25 right-hand links a year are needed to carry hip torque down the thigh of an exoskeleton and let the thigh's length be set.

Datum: hip axis; X rearward, Y down the thigh.
- Hip shaft: a 44.98 mm flange on the outboard side, to be sunk 5.5. M5 threads on a 35 circle at 42, 102, 162, 222 and 282 degrees from X toward Y; a 5 mm dowel, 6 proud, at -18 degrees.
- Knee housing: a sleeve slides along the link, inside 25.4 (X) by 19.05, its centre at X -45.9. Its mouth is set between Y 75 and 205, with at least 65 engaged.
- Clamp: two M6 screws from the front, 20 apart, centred between Y 125 and 255, into a steel strip 32 x 11.1 x 6.35 that must slide inside the link's section.
- Loads: 100 N m in the leg's plane, with 125 N m sideways.
- Indoors; inboard side smooth.

Sliding fit and bending both call for a stiff solid bar, so the link is milled from 7075-T6. The bar is 25.1 x 18.8 mm, which leaves 0.3 and 0.25 mm of play in the sleeve. It ends at Y 275, so 70 mm stays engaged at the longest setting.

A row of 16 holes of 6.4 mm runs fore and aft through the bar for the two screws, 10 mm apart from Y 115 to 265, so the thigh is set in steps of 10 mm. Behind them a groove 11.5 mm wide and 10 mm deep holds the strip and keeps it from turning. The groove is open at the lower end, where the strip goes in.

The section through a hole is the weakest. The 100 N m gives about 120 MPa in it and the 125 N m about 100, and the bending of the walls beside the hole adds some 20. The worst corner thus sees some 240 MPa, about half of the alloy's yield of about 500.

One long slot would let the thigh be set to any length, but would leave the bar's two halves joined only at the slot's ends. At the longest setting the sleeve takes up the 125 N m over 70 mm, with a side force of 1.8 kN, and each half, 6.2 mm thick, would have to bend by itself. Near the slot's lower end that would put some 39 N m on a section modulus of 111 mm³, which is 350 MPa, and the force along the half would add 55. The sum of some 400 MPa is four fifths of the yield, too much for a part that is loaded at every step. The webs between the holes, 3.6 mm at their thinnest, tie the halves together.

The screws come right out for each change of length. So that the strip doesn't drop down the groove meanwhile, soft double-sided foam tape, 4 mm thick and no wider than the strip, holds it to the sleeve's rear wall, behind the sleeve's screw holes. The tape fills the 3.95 mm that the groove and the play leave there, and the strip is stuck on before the link goes into the sleeve. The link's fatigue life is to be tested.

The hub has a 26 mm radius. Its outboard recess centres the flange, the dowel hole sets the angle, and five screw heads are sunk 5 mm on the inboard side. Edges are bevelled 1.5 mm.

The model, in build123d:

```python
"""Thigh link right."""

import math
from build123d import *

THIGH_RANGE = (340, 470)
HIP_CRANK = 8
SEAT = 30
FLANGE_D, FLANGE_Z, HUB_CIRCLE = 45, (22, 28.5), 35
CRANK_ARM = 26  # degrees on the hip shaft, from its dowel to the arm of the crank that turns it
HUB_R, LINK_THICK, LINK_DEEP, DOWEL_HOLE = 26, 18.8, 25.1, 5.02
LINK_END, LINK_KNUCKLE, LINK_THROAT, LINK_BEVEL = 275, 28, 52, 1.5
SLEEVE = (31.75, 25.4)
SLEEVE_WALL = 3.175
LINK_FRONT = -SEAT - SLEEVE[0] + SLEEVE_WALL
GROOVE_W, GROOVE_DEEP = 11.5, 10
CLAMP_HOLE, CLAMP_STEP = 6.4, 10  # the webs between the holes tie the bar's two halves together
STRIP_PITCH = 20
THIGH_CLAMP = 215  # above the knee
CLEAR = {3: 3.4, 4: 4.5, 5: 5.5, 6: 6.6, 8: 9}
COUNTERBORE = {3: 6, 4: 8, 5: 9.5, 6: 11}
PZ = (0, 0, 1)
NZ = (0, 0, -1)
NX = (-1, 0, 0)


def polar(r, angle):
    return r * math.cos(math.radians(angle)), r * math.sin(math.radians(angle))


def swung(points, angle):
    """The corners turned about the origin."""
    c, s = polar(1, angle)
    return [(c * x - s * y, s * x + c * y, *r) for x, y, *r in points]


def tangent(point, r, side):
    """Where a line from the point touches the circle about the origin."""
    return polar(r, math.degrees(math.atan2(point[1], point[0]) + side * math.acos(r / math.hypot(*point[:2]))))


def turn_at(before, corner, after):
    """The ways into and out of a corner, and its angle, positive to the left."""
    a, b = (Vector(corner[:2]) - Vector(before[:2])).normalized(), (Vector(after[:2]) - Vector(corner[:2])).normalized()
    return a, b, math.atan2(a.cross(b).Z, a.dot(b))


def sketch(points, plane=Plane.XY):
    """The face inside the corners; a third number rounds its corner."""
    runs = []
    for k, corner in enumerate(points):
        at, r = Vector(corner[:2]), corner[2] if len(corner) > 2 else 0
        a, b, angle = turn_at(points[k - 1], corner, points[(k + 1) % len(points)])
        reach = r * math.tan(abs(angle) / 2)
        crown = at + (b - a).normalized() * (r / math.cos(angle / 2) - r) if reach else at
        runs.append((at - a * reach, crown, at + b * reach))
    edges = []
    for (_, _, last), (start, crown, end) in zip(runs[-1:] + runs, runs):
        if (start - last).length > 1e-6:
            edges.append(Edge.make_line(last, start))
        if (end - start).length > 1e-6:
            edges.append(Edge.make_three_point_arc(start, crown, end))
    return plane * Face(Wire(edges))


def prism(points, start, end, plane=Plane.XY, mode=Mode.ADD):
    """Sketches the corners on the plane and extrudes them from start to end along its normal."""
    return extrude(sketch(points, plane.offset(start)), end - start, dir=plane.z_dir, mode=mode)


def box(x0, x1, y0, y1, r=0):
    return [(x0, y0, r), (x1, y0, r), (x1, y1, r), (x0, y1, r)]


def slot(x0, x1, y, width):
    """The corners of a slot between two centres on a line along X."""
    return box(x0 - width / 2, x1 + width / 2, y - width / 2, y + width / 2, width / 2)


def facing(at, out):
    return Location(Plane(origin=at, z_dir=out))


def on_face(out, *spots):
    """Places for holes in a face that looks along out."""
    return Locations(*(facing(at, out) for at in spots))


def turned(profile, mode=Mode.ADD):
    """A round feature about the Z of each place, from its (radius, z) corners."""
    section = Face(Wire.make_polygon([(r, 0, z) for r, z in profile]))
    return BasePartObject(Solid.revolve(section, 360, Axis.Z), mode=mode)


def bore(d, depth, lead=0):
    """A flat-bottomed or through hole, with a lead-in chamfer."""
    mouth = [(d / 2 + lead, 0), (d / 2, -lead)] if lead else [(d / 2, 0)]
    turned([(0, 0), *mouth, (d / 2, -depth), (0, -depth)], Mode.SUBTRACT)


def drilled(d, depth):
    turned([(0, 0), (d / 2, 0), (d / 2, -depth), (0, -depth - d / 2 * math.tan(math.radians(31)))], Mode.SUBTRACT)


def counterbored(d, depth, sink):
    bore(CLEAR[d], depth)
    bore(COUNTERBORE[d], sink)


HUB_DOWEL, *HUB_SCREWS = [polar(HUB_CIRCLE / 2, 60 * k) for k in range(6)]


def hub_holes(crank_angle):
    """The seat for a joint shaft's flange in a link's hub: recess, five screws and a dowel."""
    half, recess = LINK_THICK / 2, FLANGE_Z[1] - FLANGE_Z[0] - 1
    with on_face(NZ, (0, 0, -half)):
        bore(FLANGE_D + 0.02, recess, lead=0.5)
    with on_face(PZ, *((x, y, half) for x, y in swung(HUB_SCREWS, crank_angle - CRANK_ARM))):
        counterbored(5, LINK_THICK, 5)
    with on_face(NZ, (*swung([HUB_DOWEL], crank_angle - CRANK_ARM)[0], recess - half)):
        drilled(DOWEL_HOLE, 8)


def make_thigh_link_left():
    front, rear, half = LINK_FRONT, LINK_FRONT + LINK_DEEP, LINK_THICK / 2
    knuckle, throat = (front, LINK_KNUCKLE, 22), (rear, LINK_THROAT, 25)
    first, last = THIGH_RANGE[0] - THIGH_CLAMP - STRIP_PITCH / 2, THIGH_RANGE[1] - THIGH_CLAMP + STRIP_PITCH / 2
    across = Plane.YZ
    with BuildPart() as link:
        with BuildSketch():
            Circle(HUB_R)
            add(sketch([tangent(throat, HUB_R, -1), throat, (rear, LINK_END, 2), (front, LINK_END, 2), knuckle, tangent(knuckle, HUB_R, 1)]))
        extrude(amount=half, both=True)
        chamfer(link.faces().filter_by(Axis.Z).edges(), LINK_BEVEL)
        hub_holes(HIP_CRANK)
        prism(slot(first - 8, LINK_END, 0, GROOVE_W), rear - GROOVE_DEEP, rear, across, Mode.SUBTRACT)
        with on_face(NX, *((front, first + k * CLAMP_STEP, 0) for k in range(round((last - first) / CLAMP_STEP) + 1))):
            bore(CLAMP_HOLE, LINK_DEEP)
    return link.part


left_piece = make_thigh_link_left()
plane = Plane.XY

with BuildPart() as piece:
    add(mirror(left_piece, plane, mode=Mode.PRIVATE))

result = piece.part
```
